Design the paper drawer of a chart recorder. Datum: the axis of the case's rounded nose, radius 43; y rearward, z up, x from the middle.

- Case: opening 259 wide. Runners at x ±90 have their tops at z -39.7, and side guides stand at x ±112.2.
- Chassis above the pack: underside at z -15. A photo sensor in it, focused at 1 mm, looks down at x -110.7, y 277, and must find the drawer's side wall close below it only when the drawer is shut.
- Paper: Z-fold packs, 216 x 279 or 210 x 297, 10 thick. A loose stop with two 4 mm pegs, 160 apart, stands behind the first or beside the second.
- Feed roller: 16 mm across, carried by the drawer at y -20, z -9, in 7 mm bushes that reach out to chassis forks at x ±114. It must come out for service.
- Shut, a spring leaf on each side, x 116.5 to 127.5, presses up and back at y 7, z -22.

The page leaves over the top front edge. Opening takes up to 40 N by hand, and the drawer comes right out. 5,000 a year.

Front, paper well and roller seats have to stay in line, so they are one PC-ABS V0 moulding with 2.5 mm walls. The front continues the nose's 43 mm curve and is 258 mm wide, which leaves 0.5 mm a side.

The well is 299 mm long and about 218 mm wide, enough for either pack. Its floor has a round hole and a slot for the stop's pegs in each of the two positions. Behind the roller, the side walls end 0.4 mm below the chassis or lower.

The roller's bushes snap into seats in the two cheeks. The mouth is 6.5 mm wide for a 7 mm bush, so it holds the roller but lets it out. A lug on each side has a round nose for the spring leaf, and a ramp that presses the leaf down on closing.

A finger recess, 124 mm wide and open below, gives a grip without a handle. Its front face meets the nose's curve at only about 40°, right where the fingers pull, and would end in a sharp edge there. The recess's rim therefore has a radius of 0.5 mm. Seven low ribs on the front edge carry the page out.

The model, in FreeCAD:

```python
"""Drawer. The nose's axis lies at y = -165, z = 0 here."""

import FreeCAD as App
import Part
from FreeCAD import Vector
import math

WALL = 2.5
GAP = 0.4
SLIP = 1.5  # of two holes far apart, the second is a slot so much longer, for the scatter of shrinkage
NOSE_Y = -208
NOSE_R = 43
PAPER_W, PAPER_L, A4_W, A4_L, PAPER_PLAY = 216, 279, 210, 297, 2
DRAWER_FACE = 258
DRAWER_W = 224
DRAWER_STOP = -168
DRAWER_Z = -39.7
DRAWER_TOP = -3
WELL_FRONT = DRAWER_STOP - 0.5
WELL_SIDE = -109
DRAWER_REAR = WELL_FRONT + A4_L + PAPER_PLAY + WALL
GRIP_W, GRIP_Z, DRAWER_BACK, SLOT_RIBS = 124, -20.5, -19, 7
GRIP_R = 0.5  # rounds the finger recess's rim, where the fingers pull
STOP_PEGS = [(-80, 0), (80, 0)]
STOP_FACE = 3.2
PEG_D = 4
LETTER_STOP = App.Placement(
    Vector(0, WELL_FRONT + PAPER_L + PAPER_PLAY + STOP_FACE, DRAWER_Z), App.Rotation()
)
A4_STOP = App.Placement(
    Vector(WELL_SIDE + A4_W + PAPER_PLAY + STOP_FACE, -20, DRAWER_Z), App.Rotation(Vector(0, 0, 1), -90)
)
PLATEN = (-185, -9)
BUSH_D = 7
CHASSIS_Z = -15
SIDE_END = 112
DETENT_X = 122
DETENT_W = 11
LUG, LUG_R, LUG_L = (-158, -22), 1.5, 12

X_AXIS, Y_AXIS, Z_AXIS = Vector(1, 0, 0), Vector(0, 1, 0), Vector(0, 0, 1)


def nearest_edge(shape, point):
    return min(shape.Edges, key=lambda edge: (edge.CenterOfMass - point).Length)


def hole_and_slot(placement, spots, d):
    """The hole locates; the slot lies in line with it, along x."""
    r = d / 2
    hole = Part.makeCylinder(r, WALL, Vector(*spots[0], 0))
    x, y = spots[1]
    x0, x1 = x - SLIP / 2, x + SLIP / 2
    outline = Part.Wire([
        Part.LineSegment(Vector(x0, y - r, 0), Vector(x1, y - r, 0)).toShape(),
        Part.Arc(Vector(x1, y - r, 0), Vector(x1 + r, y, 0), Vector(x1, y + r, 0)).toShape(),
        Part.LineSegment(Vector(x1, y + r, 0), Vector(x0, y + r, 0)).toShape(),
        Part.Arc(Vector(x0, y + r, 0), Vector(x0 - r, y, 0), Vector(x0, y - r, 0)).toShape(),
    ])
    slot = Part.Face(outline).extrude(Vector(0, 0, WALL))
    holes = Part.makeCompound([hole, slot])
    holes.Placement = placement
    return holes


def frustum(width, length, height, dx, dy):
    """Stands on z = 0; its sides lean in by dx and dy."""
    x, y = width / 2, length / 2
    wedge = Part.makeWedge(-x, 0, -y, dy - y, dx - x, x, height, y, y - dy, x - dx)
    return wedge.rotated(Vector(0, 0, 0), X_AXIS, 90)


def block(width, y0, y1, z0, z1, x=0, r=0, draft=1):
    """A block that narrows from z0 toward z1."""
    length, height = y1 - y0, abs(z1 - z0)
    lean = height * math.tan(math.radians(draft))
    if r:
        corners = []
        for sx, sy, angle in ((1, 1, 0), (-1, 1, 90), (-1, -1, 180), (1, -1, 270)):
            centre = Vector(sx * (width / 2 - r), sy * (length / 2 - r), 0)
            corner = Part.makeCone(r, r - lean, height, centre, Z_AXIS, 90)
            corners.append(corner.rotated(centre, Z_AXIS, angle))
        part = frustum(width, length - 2 * r, height, lean, 0)
        part = part.multiFuse([frustum(width - 2 * r, length, height, 0, lean)] + corners).removeSplitter()
    else:
        part = frustum(width, length, height, lean, lean)
    if z1 < z0:
        part = part.rotated(Vector(0, 0, 0), Y_AXIS, 180)
    return part.translated(Vector(x, (y0 + y1) / 2, z0))


def drawer_body(inset=0):
    centre, r = NOSE_Y + NOSE_R, NOSE_R - inset
    front, rear, floor = DRAWER_STOP - inset, DRAWER_REAR - inset, DRAWER_Z + inset
    mid = r * math.sqrt(0.5)
    x = -DRAWER_W
    start = Vector(x, centre - r, 0)
    end = Vector(x, front, -math.sqrt(r**2 - (front - centre) ** 2))
    nose = Part.Arc(start, Vector(x, centre - mid, -mid), end).toShape()
    lines = Part.makePolygon([
        end, Vector(x, front, floor), Vector(x, rear, floor), Vector(x, rear + 0.6, 0), start,
    ])
    body = Part.Face(Part.Wire([nose] + lines.Edges)).extrude(Vector(2 * DRAWER_W, 0, 0))
    body = body.makeFillet(4.5 - inset, [nearest_edge(body, Vector(0, rear, floor))])
    body = body.common(block(DRAWER_W - 2 * inset, -250, 150, DRAWER_TOP, -50, draft=0.6))
    recess = block(  # finger recess
        GRIP_W + 2 * inset, NOSE_Y + 9 - inset, WELL_FRONT - WALL + inset, -45, GRIP_Z + inset, r=3 + inset
    )
    return body.cut(recess).removeSplitter()


def drawer_cuts():
    """The walls stay low behind the platen, to pass under the chassis; the platen's bushes snap into the cheeks."""
    top = CHASSIS_Z - GAP
    reach = DRAWER_FACE / 2 + 2

    def prism(points):
        corners = [Vector(-reach, y, z) for y, z in points]
        return Part.Face(Part.makePolygon(corners + corners[:1])).extrude(Vector(2 * reach, 0, 0))

    walls = prism([
        (PLATEN[0] + 10, 0), (PLATEN[0] + 12, DRAWER_BACK), (LUG[0] + 18, DRAWER_BACK), (LUG[0] + 28, top),
        (SIDE_END + 1, top), (SIDE_END + 2, DRAWER_BACK), (DRAWER_REAR + 5, DRAWER_BACK), (DRAWER_REAR + 5, 0),
    ])
    bush = Part.makeCylinder(BUSH_D / 2, 2 * reach, Vector(-reach, *PLATEN), X_AXIS)
    mouth = prism([
        (PLATEN[0] + y, PLATEN[1] + z)
        for y, z in [(-3.25, 0), (3.25, 0), (3.25, 2), (4.2, 9), (-4.2, 9), (-3.25, 2)]
    ])
    return walls.multiFuse([bush, mouth])


def drawer_lug():  # its ramp pushes the detent down, which then rises against its round front
    x = DRAWER_W / 2 - 1
    y0 = LUG[0] - LUG_R - 0.1
    y1 = y0 + LUG_L

    def tangent(y, z, side):
        """Where the line from (y, z) touches the round front."""
        dy, dz = y - LUG[0], z - LUG[1]
        angle = math.atan2(dz, dy) + side * math.acos(LUG_R / math.hypot(dy, dz))
        return Vector(x, LUG[0] + LUG_R * math.cos(angle), LUG[1] + LUG_R * math.sin(angle))

    front = tangent(y0, DRAWER_BACK - 1.2, 1)
    ramp = tangent(y1, DRAWER_BACK - 1.2, -1)
    arc = Part.Arc(front, Vector(x, LUG[0], LUG[1] - LUG_R), ramp).toShape()
    lines = Part.makePolygon([
        ramp,
        Vector(x, y1, DRAWER_BACK - 1.2),
        Vector(x, y1, DRAWER_BACK),
        Vector(x, y0, DRAWER_BACK),
        Vector(x, y0, DRAWER_BACK - 1.2),
        front,
    ])
    profile = Part.Face(Part.Wire([arc] + lines.Edges))
    return profile.extrude(Vector(DETENT_X + DETENT_W / 2 - DRAWER_W / 2 + 1, 0, 0))


def drawer_front(r0, r1):
    start = Vector(-150, NOSE_Y + NOSE_R, 0)
    ring = Part.makeCylinder(r1, 300, start, X_AXIS).cut(Part.makeCylinder(r0, 300, start, X_AXIS))
    return ring.common(block(DRAWER_FACE, -250, DRAWER_STOP + 0.4, DRAWER_TOP, -50, draft=0.6))


drawer = drawer_front(NOSE_R - WALL, NOSE_R)
drawer = drawer.cut(Part.makeBox(DRAWER_W - 20, 500, 100, Vector(-(DRAWER_W - 20) / 2, -250, -50)))
for x in (-1, 1):  # the cheeks that carry the platen
    cheek = block(3.8, NOSE_Y, DRAWER_STOP + 2, -NOSE_R, DRAWER_TOP, x * (DRAWER_W / 2 - 1.4), draft=0.6)
    drawer = drawer.fuse(drawer_front(2, NOSE_R - 1).common(cheek))
body = drawer_body()
grip_lip = nearest_edge(body, Vector(0, NOSE_Y + 9, GRIP_Z - 6))  # the fillet runs on from here round the rim
drawer = drawer.fuse(body.makeFillet(GRIP_R, [grip_lip])).cut(drawer_body(WALL)).cut(drawer_cuts())
lug = drawer_lug()
drawer = drawer.fuse(lug).fuse(lug.mirror(Vector(0, 0, 0), X_AXIS))

pitch = PAPER_W / SLOT_RIBS
ribs = [  # the page slides out over these ribs
    Part.makeBox(8, 2, 1.2, Vector((i - (SLOT_RIBS - 1) / 2) * pitch - 4, NOSE_Y + 1.4 - 1, DRAWER_TOP))
    for i in range(SLOT_RIBS)
]
drawer = drawer.multiFuse(ribs)

for stop in (LETTER_STOP, A4_STOP):
    drawer = drawer.cut(hole_and_slot(stop, STOP_PEGS, PEG_D + 0.2))

result = drawer.removeSplitter()
Part.show(result)
```
